An exoskeleton's upper arm swings from 30 degrees back to 120 forward round this hub, on a 12 mm axle between housings 17 mm apart. Measured from that axis, with the arm hanging, a 10 mm shoulder screw with an M8 end enters from behind at 42 mm; a 6 mm dowel, 11.1 mm beside and 9.3 above the screw, must end the sideways lift at 0 and 80 degrees. The arm carries a 6 mm stop pin 19.5 mm in front, a 5 mm lock pin at 18.5 mm, 6 degrees behind its line, and 222 mm down a 400 N gas spring, 165 to 245 mm long, with an eye 6 mm thick and 10 mm across, for a 6 mm pin. Locked at 39 degrees it holds 24 N m, and it also locks hanging; 80 a year.

The gas spring should help a raised arm and leave a hanging one alone. Its crank is 28 mm long and stands 10° behind the hanging arm: the lever is about 5 mm there and 28 near 73°, where it gives 11 N m. The spring then works between 194 and 241 mm.

Milled 7075-T6, 16 mm thick, suits the sideways stop: the neck's flat side meets the dowel at both ends of the 80°, and a 24 mm width carries that flat past the contact at 9.3 mm.

Two 5.2 mm lock holes stand 39° apart. At 24 N m the pin bears 1.3 kN on 9.6 mm of metal, since the slot for the spring's eye passes between: 27 MPa. An arc slot of 6.4 mm gives the swing's two stops. The screw's shoulder sits 12 mm deep, with 3 mm of wall on each side.

The part in FreeCAD (millimetres):

```python
"""Shoulder hub. The origin lies on the axle's axis, at mid-thickness; x points down the hanging arm, y backward and z to the wearer's left."""

from math import acos, atan2, cos, degrees, radians, sin

import FreeCAD as App
import Part
from FreeCAD import Vector

RANGE = {"shoulder flexion": (-30, 120)}
PITCH = {2: 0.4, 2.5: 0.45, 3: 0.5, 4: 0.7, 5: 0.8, 6: 1, 8: 1.25, 10: 1.5}
LEAD = 0.4  # lead-in of bores and shaft ends
DOWEL, DOWEL_PRESS = 6, 0.02  # hardened stop pins and crank pins, ISO 8734 m6, and how much smaller their holes are reamed
DOWEL_HOLE = DOWEL - DOWEL_PRESS
PIVOT = 10
BUSH_FLANGE = 1
PIVOT_THREAD = 15
SPRING_WASHER = 1  # fitted height of the curved washer that takes up an abduction hinge's end play
BOSS_L = 35
SHOULDER_SCREW = {"d": PIVOT, "length": 50, "thread": 8, "tapped": PIVOT_THREAD, "boss": BOSS_L, "neck": 42}
HUB_T = 16
ARM = {"stop": 19.5, "pin": 6, "seat": 12}  # bearing 6900
ARM_R = 28
ARM_LIFT = {"crank": 28, "angle": 10, "fork": -46, "eye": 5.6}
LOCK_R = 18.5
LOCK_AT = 6
LOCK_ANGLES = (0, 39)
LOCK_HOLE = 5.2
SHOULDER_STOP = -90
FORK_SLOT = 6.4
ORIGIN = Vector(0, 0, 0)
Z = Vector(0, 0, 1)


def polar(r, angle):
    return Vector(r * cos(radians(angle)), r * sin(radians(angle)), 0)


def arc(centre, radius, start, end):
    points = [centre + polar(radius, a) for a in (start, (start + end) / 2, end)]
    return Part.Arc(*points).toShape()


def plate(edges):
    """The outline as a solid of the hub's thickness, centred on z = 0."""
    face = Part.Face(Part.Wire(edges))
    return face.translated(Vector(0, 0, -HUB_T / 2)).extrude(Vector(0, 0, HUB_T))


def arc_slot(radius, start, end, width):
    r = width / 2
    return plate([
        arc(ORIGIN, radius + r, start, end),
        arc(polar(radius, end), r, end, end + 180),
        arc(ORIGIN, radius - r, end, start),
        arc(polar(radius, start), r, start + 180, start + 360),
    ])


def stop_slot(radius, start, end, pin):
    """Clears a stop pin by 0.2 on each side, and meets it at these two angles."""
    spare = degrees(0.17 / radius)
    return arc_slot(radius, start + spare, end - spare, pin + 0.4)


def half_section(*points):
    """The half section (radius, z) of a round piece, ready to revolve about z."""
    corners = [Vector(r, 0, z) for r, z in points]
    return Part.Face(Part.makePolygon(corners + corners[:1]))


def bore(d, depth, lead=0, far=0):
    """A round hole down from z = 0; lead and far chamfer its two mouths."""
    r = d / 2
    mouth = [(r + lead, 0), (r, -lead)] if lead else [(r, 0)]
    end = [(r, far - depth), (r + far, -depth)] if far else [(r, -depth)]
    return half_section((0, 0), *mouth, *end, (0, -depth)).revolve(ORIGIN, Z, 360)


def tapped(d, depth):
    """A blind tapped hole, drilled three pitches deeper than its thread."""
    core, floor = round(d - PITCH[d] + 0.01, 1) / 2, depth + 3 * PITCH[d]
    shape = half_section((0, 0), (d / 2, 0), (d / 2, -depth), (core, -depth), (core, -floor), (0, -floor - 0.6 * core))
    return shape.revolve(ORIGIN, Z, 360)


def fork_plane(drive):
    """The floor of a hub's fork passes through this place, and the fork opens along its x."""
    eye = App.Placement(polar(drive["crank"], drive["angle"]), App.Rotation(Z, drive["fork"]))
    return eye * App.Placement(Vector(-drive["eye"], 0, 0), App.Rotation())


def fork_slot(drive):
    room = Part.makeBox(30, 160, FORK_SLOT, Vector(0, -80, -FORK_SLOT / 2))
    return room.transformed(fork_plane(drive).toMatrix())


def neck_plate(radius, neck, half_width, drive):
    """A disc with a neck that points backward and takes the abduction screw, and a boss around the crank pin."""
    # Fillets between the disc and the neck
    neck_fillet = 6.5
    x = half_width + neck_fillet
    y = ((radius + neck_fillet) ** 2 - x**2) ** 0.5
    n = degrees(atan2(y, x))

    # Fillets between the disc and the boss
    boss, boss_fillet = 6.5, 3
    crank, angle = drive["crank"], drive["angle"]
    reach = radius + boss_fillet
    a = degrees(acos((reach**2 + crank**2 - (boss + boss_fillet) ** 2) / (2 * reach * crank)))
    b = degrees(atan2(reach * sin(radians(a)), reach * cos(radians(a)) - crank))

    sides = Part.makePolygon([
        Vector(half_width, y, 0),
        Vector(half_width, neck, 0),
        Vector(-half_width, neck, 0),
        Vector(-half_width, y, 0),
    ])
    return plate([
        arc(Vector(x, y, 0), neck_fillet, 180 + n, 180),
        *sides.Edges,
        arc(Vector(-x, y, 0), neck_fillet, 0, -n),
        arc(ORIGIN, radius, 180 - n, 360 + angle - a),
        arc(polar(reach, angle - a), boss_fillet, angle - a + 180, angle - b + 180),
        arc(polar(crank, angle), boss, angle - b, angle + b),
        arc(polar(reach, angle + a), boss_fillet, angle + b + 180, angle + a + 180),
        arc(ORIGIN, radius, angle + a, n),
    ])


def screw_seat(screw):
    return screw["length"] - screw["boss"] - 2 * BUSH_FLANGE - SPRING_WASHER


def make_neck_hub(hub, size, screw, drive, locks=()):
    top = Vector(0, 0, HUB_T / 2)
    rear = App.Placement(Vector(0, screw["neck"], 0), App.Rotation(Vector(1, 0, 0), -90)).toMatrix()
    cuts = [
        fork_slot(drive),
        bore(size["seat"], HUB_T, 0.3, 0.3).translated(top),
        bore(DOWEL_HOLE, HUB_T, LEAD).translated(polar(drive["crank"], drive["angle"]) + top),
        bore(screw["d"], screw_seat(screw), LEAD).transformed(rear),
        tapped(screw["thread"], screw_seat(screw) + screw["tapped"]).transformed(rear),
    ]
    for angle in locks:
        cuts.append(bore(LOCK_HOLE, HUB_T, LEAD, LEAD).translated(polar(LOCK_R, LOCK_AT - angle) + top))
    for tool in cuts:
        hub = hub.cut(tool)
    return hub.removeSplitter()


low, high = RANGE["shoulder flexion"]
plan = neck_plate(ARM_R - 1, SHOULDER_SCREW["neck"], 12, ARM_LIFT)
plan = plan.cut(stop_slot(ARM["stop"], SHOULDER_STOP - high, SHOULDER_STOP - low, ARM["pin"]))

result = make_neck_hub(plan, ARM, SHOULDER_SCREW, ARM_LIFT, locks=LOCK_ANGLES)
Part.show(result)
```
